Please design the pin that turns a slide's straight stroke into the swing of a lever, in the drive that moves a breaker in and out of its cradle.

Datum is the lever's face toward the slide. The lever is 6 mm thick behind it; its eye is 19 across and can be bored to suit. The slide, hardened steel 5 mm thick, begins 0.3 in front and has a slot 8.2 wide. The pin slides about 9 mm up and down in this slot as the lever swings. A fixed side plate stands 8.2 behind the datum and is closed there. Nothing may stick out past the slide's far face.

The slide pushes crosswise with up to 3.3 kN while the main contacts enter. The place is greased once and can't be reached afterwards, so the pin must not be able to work out. One per breaker, 3,000 a year.

High load on a short sliding contact asks for a hard surface. I turn the pin from 16MnCr5, case-harden it to 58 HRC, and grind seat and journal.

The journal is 8 mm for the 8.2 slot and 5.1 long, so it ends 0.2 short of the slide's far face. The slot's flank is flat, so the slide touches it along a line 4.8 mm long, with a Hertz pressure of 0.418 x √(3,300 x 210,000 / (4.8 x 4)) = 2,500 MPa. Soft steel would be dented. Hardened rollers are allowed 4,000 MPa at rest, so 58 HRC bears it on this slow, rare stroke. The shear peaks 0.14 mm under the surface, well within a case 0.5 mm deep, which I ask for. The force acts 2.7 mm from the lever, which bends the journal with 177 MPa.

In the lever the pin has a 10.03 mm seat, pressed into a 10 mm bore over the full 6 mm. That leaves 4.5 mm of eye around it. Since the seat is larger than the journal, the pin goes in from the side plate's side.

A head of 13 x 1.5 stops it against the lever one way. The other way the side plate is only 0.7 mm behind the head, so the pin stays in even if the press fit fails.

CAD program (build123d, mm):

```python
"""Racking lever pin. Its head lies between lever and cheek, so it can't work out either way."""

from build123d import *

def span(middle, size):
    return (middle - size / 2, middle + size / 2)


def grid(us, vs):
    return [(u, v) for u in us for v in vs]


O = (0, 0)
RACK_X = -112
RACK_SCREW = (RACK_X, 84)
RACK_LEVER_T, RACK_LEVER_GAP, RACK_LEVER_SEAT, RACK_JOURNAL = 6, 0.3, 10, 8
NUT_Y = (54, 65)
SLIDE_X = (-126.5, -121.5)
(NUT_SCREW, NUT_PIN), SLIDE_T = grid((sum(NUT_Y) / 2,), span(RACK_SCREW[1], 20)), SLIDE_X[1] - SLIDE_X[0]
TIGHT = 0.03


def discs(places, d):
    with BuildSketch() as s:
        with Locations(*places):
            Circle(d / 2)
    return s.sketch


def prism(axis, sketch, ends, mode=Mode.ADD, draft=0):
    """Extrudes a sketch in (y, z), (x, z) or (x, y) along the third axis; draft narrows it toward the second end."""
    way = Vector(*(float(axis == a) for a in "xyz"))
    plane = {"x": Plane.YZ, "y": Plane.XZ, "z": Plane.XY}[axis]
    run = way * (ends[1] - ends[0])
    faces = [f if f.normal_at().dot(run) > 0 else -f for f in (Pos(way * ends[0]) * (plane * sketch)).faces()]
    extrude(faces, amount=run.length, taper=draft, mode=mode)


def turned(axis, start, *steps):
    """A stepped round on the axis: each step is (diameter, where it ends)."""
    for d, end in steps:
        prism(axis, discs([O], d), (start, end))
        start = end


with BuildPart() as p:
    turned("z", -RACK_LEVER_T - 1.5, (RACK_LEVER_SEAT + 3, -RACK_LEVER_T), (RACK_LEVER_SEAT + TIGHT, 0), (RACK_JOURNAL, RACK_LEVER_GAP + SLIDE_T - 0.2))

result = p.part
```
